- Hangs a robot's elbow servo under the upper arm and turns with the forearm's twist. Partly visible among dark shells; dry rooms.
- Datum: twist axis, top of the bearing block; z up, y to the rear.
- Bearing: 20 mm bore, inner ring's lower face at z −12.8. A collar joins from above at z −8, with four M2 threads on a 12 mm circle, at 45°. Two 3 mm drive pins at (0, ±6) reach down to z −10.5.
- Servo: 25 mm in x, 20 in y, top at z −23; M2 threads in both x faces at y ±6.5, z −25.5 and −31.5.
- Fixed ring around: radius 27 to 29, lower edge z −19. Its notch stops an 8 mm wide rear tab at ±84°, against 2.4 N m.
- A cover's M2.5 screw enters from behind at y 22, z −26.
- A 3 mm lead lies in one turn round the axis, under the ring's floor at z −14, and passes down near (9.5, 14) or (−9.5, 14), depending on the arm.
- 1,000 a year.

Bearing seat, stop and servo seat must stay true to one axis, so they are one piece of 6061-T6. The lathe makes the journal, 0.02 mm under the bearing's bore, its 22.5 mm shoulder and a 58 mm disc. The mill then cuts that disc down to 53 mm, all but a tab, and makes the rest.

The disc is 53 mm across, 0.5 mm inside the ring, and 2.5 mm thick. At its rear a tab reaches out to 29 mm radius and runs in the notch. At 28 mm radius, 2.4 N m makes 86 N; 5 mm from the tab's root that gives 430/(2.5 × 8²/6) = 16 MPa.

Two cheeks, 2.5 mm thick and 25.1 mm apart, hold the servo on both sides, with lead-ins at their tips. It slides up until it meets the floor at z −23. A 16.5 mm pocket in that floor sinks the collar's screw heads out of its way.

An 8 mm lug takes the cover's screw. The disc has a 10 x 4.8 mm slot on each side for the lead, so one piece fits both arms. It is anodised black to suit the shells.

The part in CadQuery (millimetres):

```python
"""Elbow clevis."""

import math
import cadquery as cq

UPPER_ARM = 127  # lift axis to elbow axis
CLEAR = {2: 2.4, 2.5: 2.9, 3: 3.4, 4: 4.5, 5: 5.5}
ARM_BEARING = (20, 27, 4, 22.6)
ARM_FLANGE = (28.5, 0.8)  # of the flanged 6704
FIT, LEAD = 0.02, 0.5  # a shaft under its bearing's bore; lead-in chamfer
DRIVE_PINS = {2: (3, 7), 2.5: (4, 8)}  # threaded locating pins, by their thread: diameter and length
SMALL = dict(tail=24, wide=10, high=12.5, face=16, circle=12, holes=[(x, y) for x in (-15.5, -21.5) for y in (-6.5, 6.5)])
CLEVIS_PLAY = 0.1
UPPER_BLOCK = 80
BLOCK_T = 12
RACE_Z = -BLOCK_T - ARM_FLANGE[1]
SHOULDER_D, DISC_D, DISC_Z, DISC_T = 22.5, 53, -17.5, 2.5  # clevis, from the top of its block
CHEEK_T, CHEEK_END, CHEEK_X, CLEVIS_SEAT, CLEVIS_POCKET = 2.5, -36, SMALL["high"] + CLEVIS_PLAY / 2, -16.7, 16.5
CLEVIS_FLOOR = UPPER_BLOCK - UPPER_ARM + SMALL["tail"]  # the elbow servo stops on it
LUG_W, LUG_Y, LUG_END, LUG_HOLE_Z = 8, 16.5, -30, -26
TWIST_TAB_W = 8
TWIST_TAB_R = 29
TWIST_RELIEF = 5
BAND_T = 2
BAND_REAR = 24  # behind the elbow servo it leaves 12 mm: 5 for the plug, 7 for the flat lead's bend
CLEVIS_WAY = (9.5, 14, 10, 4.8)
HORN_Z, JOURNAL_Z = SMALL["high"] - SMALL["face"], -8  # a thrust collar lies between them
PIN_PLAY = 0.1
PIN_TURN = 45


def paired(points):
    return [(side * x, v) for x, v in points for side in (1, -1)]


def across(half):
    """A half outline and its mirror image, in one run."""
    return [(-x, v) for x, v in half[::-1] if x] + list(half)


def level(z):
    return cq.Workplane("XY", origin=(0, 0, z))


def journal(end):
    """Through the block's lower bearing, then a shoulder to end."""
    r = (ARM_BEARING[0] - FIT) / 2
    return [(0, JOURNAL_Z), (r - LEAD, JOURNAL_Z), (r, JOURNAL_Z - LEAD), (r, RACE_Z), (SHOULDER_D / 2, RACE_Z), (SHOULDER_D / 2, end)]


def tab_relief():
    """The middle of a relief beside the twist's tab, on the disc's rim."""
    x = (TWIST_TAB_W + TWIST_RELIEF) / 2
    return x, math.sqrt((DISC_D / 2) ** 2 - x * x)


under = DISC_Z - DISC_T
lug_rear = BAND_REAR - BAND_T

# disc with the twist's tab
tab = (
    level(under)
    .center(0, DISC_D / 2)
    .rect(TWIST_TAB_W, DISC_D)
    .extrude(DISC_T)
    .intersect(level(under).circle(TWIST_TAB_R).extrude(DISC_T))
)
relief_x, relief_y = tab_relief()
reliefs = (
    level(under)
    .pushPoints(paired([(relief_x, relief_y + TWIST_RELIEF / 2)]))
    .slot2D(2 * TWIST_RELIEF, TWIST_RELIEF, 90)
    .extrude(DISC_T)
)
disc = level(under).circle(DISC_D / 2).extrude(DISC_T).union(tab).cut(reliefs)

cheeks = (
    cq.Workplane("XZ")
    .polyline(across([
        (CHEEK_X + CHEEK_T, under),
        (CHEEK_X + CHEEK_T, CHEEK_END),
        (CHEEK_X + LEAD, CHEEK_END),
        (CHEEK_X, CHEEK_END + LEAD),
        (CHEEK_X, CLEVIS_FLOOR),
    ]))
    .close()
    .extrude(SMALL["wide"], both=True)
)

floor = (
    level(under)
    .polyline(across([
        (LUG_W / 2, lug_rear),
        (LUG_W / 2, SMALL["wide"]),
        (CHEEK_X, SMALL["wide"]),
        (CHEEK_X, -SMALL["wide"]),
    ]))
    .close()
    .extrude(CLEVIS_FLOOR - under)
    .edges(cq.selectors.BoxSelector(
        (-LUG_W / 2 - 1, SMALL["wide"] - 1, CLEVIS_FLOOR + 1),
        (LUG_W / 2 + 1, SMALL["wide"] + 1, under - 1),
    ))
    .fillet(CLEVIS_WAY[3] / 2)
)

pocket = level(CLEVIS_FLOOR).circle(CLEVIS_POCKET / 2).extrude(CLEVIS_SEAT - CLEVIS_FLOOR)

lug = (
    level(under)
    .center(0, (LUG_Y + lug_rear) / 2)
    .rect(LUG_W, lug_rear - LUG_Y)
    .extrude(LUG_END - under)
)

horn_screws = (
    level(CLEVIS_SEAT)
    .polarArray(SMALL["circle"] / 2, 45, 360, 4)
    .circle(CLEAR[2] / 2)
    .extrude(14, both=True)
)

# The horn's pins reach through the collar into the journal, and stop 1 mm short of these holes' floors.
pin_holes = (
    level(JOURNAL_Z)
    .polarArray(SMALL["circle"] / 2, 45 + PIN_TURN, 360, 2)
    .circle((DRIVE_PINS[2][0] + PIN_PLAY) / 2)
    .extrude(-(JOURNAL_Z - HORN_Z + DRIVE_PINS[2][1] + 1))
)

case_screws = (
    cq.Workplane("YZ")
    .pushPoints([(y, UPPER_BLOCK - UPPER_ARM - x) for x, y in SMALL["holes"]])
    .circle(CLEAR[2] / 2)
    .extrude(CHEEK_X + 2 * CHEEK_T, both=True)
)

band_screw = (
    cq.Workplane("XZ", origin=(0, lug_rear, 0))
    .center(0, LUG_HOLE_Z)
    .circle(2.5 / 2)
    .extrude(6, both=True)
)

# one for each arm
ways = (
    level(under)
    .pushPoints(paired([CLEVIS_WAY[:2]]))
    .slot2D(*CLEVIS_WAY[2:])
    .extrude(DISC_T)
)

clevis = (
    cq.Workplane("XZ")
    .polyline([*journal(DISC_Z), (0, DISC_Z)])
    .close()
    .revolve(360, (0, 0), (0, 1))
    .union(disc)
    .union(cheeks)
    .union(floor)
    .cut(pocket)
    .union(lug)
    .cut(horn_screws)
    .cut(pin_holes)
    .cut(case_screws)
    .cut(band_screw)
    .cut(ways)
)

result = clevis
```
